- Four of these carry the ends of a robot's thin plastic cover on its steel frame; 600 a year.
- Datum: outer face and level top edge of a frame plate, 4 thick.
- The cover's inner wall faces the plate. It stands 15.3 away level with the top edge and 15.7 away 18 lower, leaning 1.5°. It turns inward from about 4 above the edge at the front pair, and from about 22 above it at the rear pair.
- The cover half weighs under 1.5 kg, and slides on and off along the plate, taking this part with it.
- At the rear pair a battery stands directly behind the plane of the plate's inner face, from the top edge's level upward.
- 55 of plate edge is free along its length.

The part has to stay with the cover yet slide on the frame, so it is bonded to the cover and only hooks over the plate. A lip reaches 3.5 over the 4 mm edge: enough to rest on, and still short of the battery.

Below the edge, a leg 18 deep follows the cover's 1.5° lean and leaves 0.2 for glue. With a width of 22 that is about 400 mm² of bond. Even the whole cover half's 15 N on one rest would shear it with only 0.04 MPa. The bond lies about 17 outside the lip's middle, so the load also pries at it: 15 × 17 = 255 N mm on 22 × 18² / 6 = 1190 mm³ adds about 0.2 MPa of pull at its lower end, still little for a glue. The leg stands 1 off the plate's face, so it doesn't drag as the cover slides.

The head is 7 thick and narrows to 8 from the plate at its top, where the cover turns inward at the front pair.

The section is the same over the whole width, so a plain end mill could cut it from the side, lean and all, once the sharp corner under the lip is relieved for the cutter's radius, but each of the 600 a year would have to be clamped and milled. Nylon powder printing gives it directly, without a tool, and PA12 slides well on painted steel.

The part in FreeCAD (millimetres):

```python
"""Shell rest."""

import FreeCAD as App
import Part
from FreeCAD import Vector
from math import radians, tan

BASE_W = 500
SHELL_Z = 40
SHELL_T = 3
SHELL_DRAFT = 1.5
REST_W = 22
REST_T = 7
REST_LIP = 3.5
GLUE_GAP = 0.2
FRAME_X = 230
CASTER_H = 100
PLATE_T = 6
PLATE_TOP = CASTER_H + PLATE_T


def shell_inset(z):
    return (z - SHELL_Z) * tan(radians(SHELL_DRAFT))


def glue_face(z, seat=BASE_W / 2 - FRAME_X):
    """How far the glued face lies outside the plate's outer face, at z above the floor; seat is how far the plate lies inside the cover's outside at its lower edge."""
    return seat - shell_inset(z) - SHELL_T - GLUE_GAP


def make_shell_rest():
    """Slides along the frame plate's top edge, and carries the cover's end."""
    points = [(-REST_LIP, 0), (1, 0), (1, -18), (glue_face(PLATE_TOP - 18), -18), (glue_face(PLATE_TOP), 0), (8, REST_T), (-REST_LIP, REST_T)]
    profile = Part.makePolygon([Vector(x, -REST_W / 2, z) for x, z in points + points[:1]])
    return Part.Face(profile).extrude(Vector(0, REST_W, 0))


result = make_shell_rest()
Part.show(result)
```
